The moving pan of a tube shaker has a 3 mm aluminium floor of 292 × 205 mm with 1.5 mm corner radii, and needs a wall all round that keeps leaked liquid in and grips a foam pad. The pad is 26.5 mm thick, lies on the floor and is 0.6 mm larger than it in both directions; its top should end level with the wall. The pan circles with a throw of 1.8 mm between two fixed posts, whose faces stand 162.5 mm left and right of its centre, hands touch the wall at each cleaning with ethanol, and 2,000 pans a year are planned.

A wall round the whole floor is a closed frame, which is awkward to fold: the last bend closes it round the tool. I split it into two equal U-shaped halves with two bends each. They meet in the middle of the short sides, away from the corners.

The halves are 1.5 mm sheet of 5052-H32, which bends at a radius equal to its thickness and welds to the floor. TIG seams along the floor and at both joints make the pan tight; they are dressed flush.

The height is 29.5 mm, floor and pad together, so the pad's top is level with the edge. The inside equals the floor, 292 × 205 mm, which squeezes the pad by 0.6 mm.

Outside, the frame measures 295 × 208 mm and passes the posts with about 13 mm to spare. The top edges and the lower outer edge are chamfered 0.3 mm for the hands.

The model, in FreeCAD:

```python
"""Tray rim."""

import FreeCAD as App
import Part
from FreeCAD import Vector

TRAY_L = 295
TRAY_W = 208
TRAY_H = 29.5
TRAY_T = 1.5
TRAY_R = 1.5
TRAY_EDGE = 0.3


def rounded_box(length, width, radius, z0, z1):
    box = Part.makeBox(length, width, z1 - z0, Vector(-length / 2, -width / 2, z0))
    corners = [e for e in box.Edges if e.BoundBox.ZLength > (z1 - z0) / 2]
    return box.makeFillet(radius, corners)


outer = rounded_box(TRAY_L, TRAY_W, TRAY_R + TRAY_T, 0, TRAY_H)
inner = rounded_box(TRAY_L - 2 * TRAY_T, TRAY_W - 2 * TRAY_T, TRAY_R, -1, TRAY_H + 1)
rim = outer.cut(inner)

bottom = min(rim.Faces, key=lambda f: f.CenterOfMass.z)
top = max(rim.Faces, key=lambda f: f.CenterOfMass.z)
rim = rim.makeChamfer(TRAY_EDGE, top.Edges + bottom.OuterWire.Edges)

# one of the two equal halves, the one at negative Y; the other is the same piece turned by 180 degrees
half = Part.makeBox(TRAY_L + 2, TRAY_W, TRAY_H + 2, Vector(-TRAY_L / 2 - 1, -TRAY_W, -1))
result = rim.common(half)
Part.show(result)
```
